We need a small roller, 1,200 a year, for a drum that has no axle. Six of them surround its two end collars, four below and two in the lid. The drum weighs about 4 kg and is lifted out daily.

Each roller turns on a fixed shoulder screw: shoulder 8 mm in diameter and 20 mm long from the mounting face, head 13 mm across and 5.5 mm high. The collar's surface runs 12 mm from the screw's axis below, and 12.2 mm in the lid. A ring on the drum stands at least 6 mm above the collar, and its face is 27 mm from the mounting face. The roller's end must stop that ring, with 0.2 to 0.5 mm of play, so the drum can't slide downhill. A weld bead fills the corner between collar and ring.

A lower roller carries 15 N and up to 2 N endwise, at about 580 rpm. It should run quietly and without oil, amid resin and alcohol.

Running dry on a steel shoulder at 15 N suits acetal, turned from bar. The body is 24 mm across to meet the collar at 12 mm, and the bore is 8.2 mm.

Length is set by the drum's ring. At 26.5 mm, with 0.2 mm left at the mounting face, the roller ends 0.3 mm short of it. The shoulder is only 20 mm long, so the screw's head sinks into a recess 14 mm wide and 7 mm deep. That leaves a bore of 19.5 mm on the 20 mm shoulder, and the roller stays free when the screw is tight.

A 3 mm chamfer on the outer end clears the weld bead and leads the ring in when the drum is laid down. Between chamfer and recess, 2 mm of the end face remain to bear on the ring.

For quiet running, a groove 3.6 mm wide with a 19 mm floor takes an O-ring, 18 x 3 mm. It stands 0.5 mm proud and grips the collar, in the lid too, where the body stays 0.2 mm clear.

CAD program (OpenSCAD, mm):

```openscad
// Roller.

$fn = 96;

ROLLER_D = 24;
ROLLER_L = 26.5;
ROLLER_BORE = 8.2;
ROLLER_RECESS = [14, 7];
ROLLER_CHAMFER = 3;
ROLLER_TYRE_BORE = 19;
ROLLER_TYRE_CORD = 3;
ROLLER_TYRE_AT = 12;
ROLLER_GROOVE = 3.6;

eps = 0.01;

module roller() {
    difference() {
        // clears the collar's weld, and leads the drum's ring in
        rotate_extrude()
            polygon([
                [0, 0],
                [ROLLER_D / 2, 0],
                [ROLLER_D / 2, ROLLER_L - ROLLER_CHAMFER],
                [ROLLER_D / 2 - ROLLER_CHAMFER, ROLLER_L],
                [0, ROLLER_L]
            ]);

        // on an ISO 7379 shoulder screw of 8
        translate([0, 0, -eps])
            cylinder(d = ROLLER_BORE, h = ROLLER_L + 2 * eps);
        translate([0, 0, ROLLER_L - ROLLER_RECESS[1]])
            cylinder(d = ROLLER_RECESS[0], h = ROLLER_RECESS[1] + eps);
    }
}

module groove() {
    rotate_extrude()
        translate([ROLLER_TYRE_BORE / 2 + ROLLER_TYRE_CORD / 2, ROLLER_TYRE_AT])
            square([ROLLER_TYRE_CORD, ROLLER_GROOVE], center = true); // groove for O-ring 18 x 3
}

difference() {
    roller();
    groove();
}
```
